Under a robot that follows a magnetic floor strip, two sensors must hang at a fixed height. Design what carries them; 50 are needed a year.
- Datum: centre line, below the drive axle. The base plate's underside is 70 mm above the floor.
- Plate threads: M5, 15 mm each side of the centre line, at 112 mm ahead and 16 mm behind.
- Track sensor: 85 mm ahead, top face 47 mm above the floor, two M4 threads 48 mm apart across the robot.
- Tag reader: 24 mm ahead, top face at the same height, two M4 threads 44 mm apart across.
- Each has a 9 mm cable gland, 6 mm high, in the middle of its top.
- Within 35 mm of the centre line, castor plates begin 120 mm ahead; gearboxes leave 134 mm between them.
- A cross bar joins the two drives under the plate and swings with them. It sweeps the space from 44 to 78 mm ahead, 52 to 68 mm above the floor, and must stay free.
- The sensors weigh 230 g together. The strip's magnetic field must stay undisturbed.

Both sensors want their top faces at one height, 23 mm below the plate, so one bent strip can carry both. It is a hat shape turned upside down: two feet screw to the plate and a flat crown hangs between them. The drives' cross bar passes through the open hat, and at its lowest stays just under 3 mm above the crown.

Aluminium leaves the strip's field alone, where a steel bracket would draw it. For 230 g, 2 mm sheet is ample. It is laser-cut with every hole and bent four times at 2 mm inside radius.

The hat is 106 mm long outside its legs, which puts each leg 11 mm from its M5 screws, with room for the heads. It is 64 mm wide, so the holes for the sensor screws, up to 24 mm off centre, keep more than 5 mm of metal to the edge. The front foot ends 119 mm ahead, just short of the castor plates. Two 12 mm holes pass the glands, so both sensors bear flat. M5 holes of 5.5 mm and M4 holes of 4.5 mm take up bending error.

The model, in FreeCAD:

```python
"""Sensor hanger.

The origin lies on the robot's centre line, 48 mm ahead of the drive axle, at the base plate's underside; x points back, y to the robot's right, z up.
TRACK_Y, TAG_Y and HANGER_Y count from the axle, negative ahead.
"""

import math
import FreeCAD as App
import Part
from FreeCAD import Vector

SIDES = (1, -1)  # signs of the two sides of a middle
CLEAR = {3: 3.4, 4: 4.5, 5: 5.5, 6: 6.6, 8: 9}  # ISO 273 medium
TRACK_Y, TRACK_SCREWS, TAG_Y, TAG_SCREWS = -85, 48, -24, 44
SHEET_T, SHEET_R = 2, 2  # small brackets
HANGER_Y, HANGER_SPAN, HANGER_DROP, HANGER_W, HANGER_FOOT, HANGER_SCREW_X = -48, 106, 23, 64, 18, 15
HANGER_SCREW = HANGER_SPAN / 2 + 11


def bent(path, thickness, radius):
    """The section of a bent strip, upright in XZ, from the middle line of its sheet."""
    points = [Vector(x, 0, z) for x, z in path]
    normals = [Vector(a.z - b.z, 0, b.x - a.x).normalize() for a, b in zip(points, points[1:])]
    faces, starts, ends = [], [], []
    for side in SIDES:
        edges = []
        start = points[0] + normals[0] * (side * thickness / 2)
        starts.append(start)
        for corner, n, m in zip(points[1:-1], normals, normals[1:]):
            turn = math.copysign(1, n.x * m.z - n.z * m.x)
            centre = corner + (n + m) * (turn * (radius + thickness / 2) / (1 + n.dot(m)))
            r = radius + thickness / 2 - turn * side * thickness / 2
            a, mid, b = [centre - v * (turn * r) for v in (n, (n + m).normalize(), m)]
            edges += [Part.LineSegment(start, a).toShape(), Part.Arc(a, mid, b).toShape()]
            start = b
        end = points[-1] + normals[-1] * (side * thickness / 2)
        edges.append(Part.LineSegment(start, end).toShape())
        ends.append(end)
        faces.append(edges)
    upper, lower = faces
    outline = upper + [Part.LineSegment(*ends).toShape()] + lower[::-1] + [Part.LineSegment(*starts).toShape()]
    return Part.Face(Part.Wire(outline))


def grid(dx, dy, at=(0, 0)):
    return [(at[0] + x * dx / 2, at[1] + y * dy / 2) for y in SIDES for x in SIDES]


def pair(dx, dy, at=(0, 0)):
    return [(at[0] + s * dx / 2, at[1] + s * dy / 2) for s in SIDES]


def hat(span, height, foot):
    """Middle line of a strip bent to a hat: feet on z = 0, outside width span, crown's far face at height (below if negative)."""
    x, half = (span - SHEET_T) / 2, math.copysign(SHEET_T / 2, height)
    return [(-span / 2 - foot, half), (-x, half), (-x, height - half), (x, height - half), (x, half), (span / 2 + foot, half)]


HANGER_PATH = hat(HANGER_SPAN, -HANGER_DROP, HANGER_FOOT)
SENSOR_SCREWS = pair(0, TRACK_SCREWS, (TRACK_Y - HANGER_Y, 0)) + pair(0, TAG_SCREWS, (TAG_Y - HANGER_Y, 0))
HANGER_HOLES = [(CLEAR[5], grid(2 * HANGER_SCREW, 2 * HANGER_SCREW_X)), (CLEAR[4], SENSOR_SCREWS), (12, [(y - HANGER_Y, 0) for y in (TRACK_Y, TAG_Y)])]

piece = bent(HANGER_PATH, SHEET_T, SHEET_R).extrude(Vector(0, HANGER_W, 0))
piece.translate(Vector(0, -HANGER_W / 2, 0))
bores = [
    Part.makeCylinder(d / 2, HANGER_DROP + 2, Vector(x, y, -HANGER_DROP - 1))
    for d, places in HANGER_HOLES
    for x, y in places
]

result = piece.cut(bores)
Part.show(result)
```
